Background: a knee damper's rod pushes oil into a reservoir at every step. This flexible wall parts the oil from the air that pushes it back.

Heights are from the clamping face; oil below, air above.
- The rod displaces 6.05 ml; at least 1 ml more is wanted as reserve.
- Oil side: a round dish, 27.6 mm across at the mouth, 21.4 mm at the floor, 9 mm deep.
- Air side: 27 mm across up to 5.5 mm, narrowing to 18.5 mm at 12 mm.
- Clamp: two faces 1 mm apart when screwed up, inside a 30.1 mm bore. The joint must hold oil and air.
- Pressure: 1.4 to 32 bar, nearly equal on both sides.
- Mineral suspension oil, -5 to 45 C, a full stroke at each deep bend.
- 1,500 a year.

A flat sheet would have to stretch far to move 7 ml across a 27 mm opening. A moulded dome that turns inside out only bends. Its inside holds about 3.5 ml and the dish below another 4.1 ml. Together that is some 7.6 ml: the rod's 6.05 and more than the reserve.

The dome is 9.7 mm high, close to the dish's depth, and narrows towards its crown so that it stays clear of the air chamber's wall. The wall is about 0.8 mm thick to roll easily; the flat crown is 1.2 mm.

The rim is 29.6 mm across and 1.2 mm thick. Clamped to 1 mm, it is squeezed by a sixth and seals both sides without a separate ring. Nitrile resists the oil. It is pressed in a two-part mould that opens under the rim.

CAD program (OpenSCAD, mm):

```openscad
// Bladder.

$fn = 96;

BLOCK_TOP = -30.5;
BLOCK_ROOF = -39.5;
DISH_R = 13.7;
DISH_H = BLOCK_TOP - BLOCK_ROOF;
PILOT_D = 30;
BLADDER_T = 0.85;
CROWN_T = 1.2;
CROWN_R = 8.4;
CROWN_Z = DISH_H + 0.7;
RIM_T = 1.2;
// A corner's third number is the radius of the arc that leads to it, negative for a hollow one.
BLADDER_OUT = [
    [PILOT_D / 2 - 0.2, 0],
    [PILOT_D / 2 - 0.2, RIM_T],
    [DISH_R - 0.1, RIM_T],
    [DISH_R - 0.7, RIM_T + 0.4, -0.7],
    [CROWN_R + 2.8, DISH_H - 1.3],
    [CROWN_R, CROWN_Z, 3]
];
BLADDER_IN = [
    [DISH_R - 0.95, 0],
    [CROWN_R + 2.8 - BLADDER_T, DISH_H - 1.5],
    [CROWN_R, CROWN_Z - BLADDER_T, 3 - BLADDER_T],
    [CROWN_R - 2, CROWN_Z - CROWN_T]
];
ARC_STEPS = 16;

function xy(p) = [p[0], p[1]];

// Points of the short arc from a to b, without a itself.
function arc(a, b, r) =
    let (
        d = b - a,
        h = norm(d) / 2,
        middle = atan2(d[1], d[0]) - 90,
        half = asin(h / r),
        centre = (a + b) / 2 - r * cos(half) * [cos(middle), sin(middle)]
    )
    [for (i = [1:ARC_STEPS])
        let (t = middle + half * (2 * i / ARC_STEPS - 1))
        centre + r * [cos(t), sin(t)]];

function outline(corners) = [
    for (i = [0:len(corners) - 1])
        each len(corners[i]) == 3
            ? arc(xy(corners[i - 1]), xy(corners[i]), corners[i][2])
            : [corners[i]]
];

function backward(points) = [for (i = [len(points) - 1:-1:0]) points[i]];

// What is revolved about Z: both contours run upward.
module half_section(outside, inside) {
    polygon(concat(
        outline(outside),
        [[0, CROWN_Z], [0, CROWN_Z - CROWN_T]],
        backward(outline(inside))
    ));
}

module bladder() {
    rotate_extrude()
        half_section(BLADDER_OUT, BLADDER_IN);
}

bladder();
```
